- Keeps the live parts inside a plasma torch away from its metal barrel, which the operator touches.
- Datum: lower end of the barrel.
- Barrel: bore 30 mm, 203 mm long. The liner is glued into it.
- An insulating collar fills the barrel's lowest 15 mm. A cap fills the top 8 mm.
- The live cable union stands on the axis from 44 to 85 mm, up to 17.4 mm across over its own sleeve. A thin pilot wire passes beside it, reaching 12.5 mm from the axis. Its bare soldered end is at 9 mm, inside the collar.
- An 8 mm hole in the barrel's side, centred at 163 mm, lets switch wires in and must stay open.
- 100 A cutting current, high-voltage high-frequency starting, warmth from the head.
- No mechanical load. 3,000 a year.

Phenolic laminate insulates, stands the warmth and is sold as tube. The nearest usual size, 27 x 30 mm, is too tight for the barrel, so the tube is rolled on a 26.8 mm mandrel and ground to order, some 400 m a year. This part is then just a length sawn from it.

- Outside it measures 29.8 mm, which leaves 0.1 mm all round for epoxy in the 30 mm bore.
- The wall is 1.5 mm. That leaves a 26.8 mm bore, and the pilot wire still has 0.9 mm to spare. Whether the wall holds the starting voltage has to be proved by a high-voltage test.
- It starts against the collar at 15 mm, so no bare barrel shows between the two. A dry crack there could still let a spark through to the barrel, and the pilot wire's bare end is only 6 mm below. The joint must therefore be filled with epoxy all round, and the high-voltage test must take it in.
- It is 134 mm long and ends at 149 mm. That is 64 mm beyond the live union, a long way for a spark to creep, and 10 mm short of the edge of the wire hole.

The ends stay square and the tube has no holes, so it can go in either way round.

The model, in CadQuery:

```python
"""Barrel liner. Heights count from the tip of the torch's nozzle; the barrel's lower end is at z = 101."""

import cadquery as cq

BARREL_D = 32
BARREL_WALL = 1
BARREL_FROM = 101
BARREL_BORE = BARREL_D - 2 * BARREL_WALL
LINER_D, LINER_WALL, LINER_FROM, LINER_TO = BARREL_BORE - 0.2, 1.5, BARREL_FROM + 15, 250


result = (
    cq.Workplane("XY", origin=(0, 0, LINER_FROM))
    .circle(LINER_D / 2)
    .circle(LINER_D / 2 - LINER_WALL)
    .extrude(LINER_TO - LINER_FROM)
)
```
